A folding drone's arm has to click into two positions and stay there. Your part is the piece between a spring and the arm. Heights are from the floor of a round pocket in the arm, 8.5 mm in diameter.

The arm turns on a fixed hollow post, about 5.3 mm in diameter here, with a 3.2 mm bore. Two opposite slots, 1.56 mm wide, run down the post from its top to 0.1 mm above the pocket's floor. A coil spring, 6.8 mm outside and 5.6 inside, pushes down with 7.5 N when its lower end is at 1.34 mm. Its rate is 2.7 N/mm.

The pocket's floor has a straight groove through the axis for each position: 0.55 mm deep, 0.6 mm wide at the bottom, with 45-degree flanks, all at 3.4 mm from the axis. It widens outward in proportion to the radius. At each stop the groove lies 3 degrees short of square to the slots, so that the arm is still urged onward. Folding should take about 50 mN m. It runs dry and dusty. We build 200,000 drones a year with four arms each: 800,000 pieces.

The piece must slide on the post but not turn, and rub on the arm without grease. Acetal suits that, and at 800,000 a year it is moulded.

It is a ring 8.2 mm in diameter and 1.0 mm thick, with a 5.5 mm bore. Two tabs, 1.5 mm wide, enter the post's slots and stop it turning. Square to them, two ridges hang underneath, 0.7 mm high with 45-degree flanks and a 0.6 mm flat.

The ridges are higher than the grooves are deep, so the ring never sits on the pocket's floor. At a stop the 3-degree offset keeps them on one flank, where the spring goes on pressing the arm home. To fold the arm, the ring has to climb about 0.36 mm. The ridges act at 3.4 mm, so the spring alone resists with 7.5 x 3.4 = 26 mN m at first and, as it is squeezed, with (7.5 + 2.7 x 0.36) x 3.4 = 29 mN m at the top of the climb. Friction should bring that near 50, which needs testing.

The ridges widen outward so that the flanks bear along their whole length. Flats behind the tabs, 0.4 mm deep, keep the gate's scar off the pocket's wall.

The model, in FreeCAD:

```python
"""Pivot cap."""

import math
import FreeCAD as App
import Part
from FreeCAD import Vector

GATE_FLAT = 0.4  # depth of the flat that sinks a gate's scar below a running face
CAP_D, CAP_BORE, CAP_T, CAP_TAB_W = 8.2, 5.5, 1.0, 1.5
RIDGE_R = 3.4
RIDGE_H = 0.7
RIDGE_FLAT = 0.6


def detent_ridge(inner, outer, height):
    """A ridge between two radii that hangs under z = 0, or the groove for it. It widens outward, so that its flanks bear all along."""
    corners = [(-RIDGE_FLAT / 2 - height, 0), (-RIDGE_FLAT / 2, -height), (RIDGE_FLAT / 2, -height), (RIDGE_FLAT / 2 + height, 0)]
    wires = []
    for r in (inner, outer):
        points = [Vector(r, y * r / RIDGE_R, z) for y, z in corners]
        wires.append(Part.makePolygon(points + points[:1]))
    return Part.makeLoft(wires, True, True)


def sided_circle(radius, x, y, tip):
    """A face between two arcs that end at (+-x, +-y), closed at each end by a straight side at y = +-tip."""
    edges = [
        Part.Arc(Vector(x, -y, 0), Vector(radius, 0, 0), Vector(x, y, 0)).toShape(),
        Part.Arc(Vector(-x, y, 0), Vector(-radius, 0, 0), Vector(-x, -y, 0)).toShape(),
    ]
    for s in (1, -1):
        points = [Vector(s * x, s * y, 0), Vector(-s * x, s * y, 0)]
        if tip != y:
            points[1:1] = [Vector(s * x, s * tip, 0), Vector(-s * x, s * tip, 0)]
        side = [Part.LineSegment(a, b).toShape() for a, b in zip(points, points[1:])]
        edges[1 if s == 1 else len(edges):1 if s == 1 else len(edges)] = side
    return Part.Face(Part.Wire(edges))


def make_pivot_cap():
    """A ring that slides on its post, keyed by two tabs. Its spring presses the arm on its seat and clicks two ridges into the arm's grooves. The ring's underside is on z = 0, which at a stop lies 0.34 above the pocket's floor."""
    flat_y = CAP_D / 2 - GATE_FLAT
    flat_x = math.sqrt((CAP_D / 2) ** 2 - flat_y ** 2)
    tab_x = CAP_TAB_W / 2
    tab_y = math.sqrt((CAP_BORE / 2) ** 2 - tab_x ** 2)
    outline = sided_circle(CAP_D / 2, flat_x, flat_y, flat_y)
    bore = sided_circle(CAP_BORE / 2, tab_x, tab_y, CAP_BORE / 2 - 1.9 / 2)
    cap = outline.cut(bore).extrude(Vector(0, 0, CAP_T))

    ridge = detent_ridge(CAP_BORE / 2 + 0.1, CAP_D / 2 - 0.2, RIDGE_H)
    for angle in (0, 180):
        cap = cap.fuse(ridge.rotated(Vector(0, 0, 0), Vector(0, 0, 1), angle))
    return cap.removeSplitter()


result = make_pivot_cap()
Part.show(result)
```
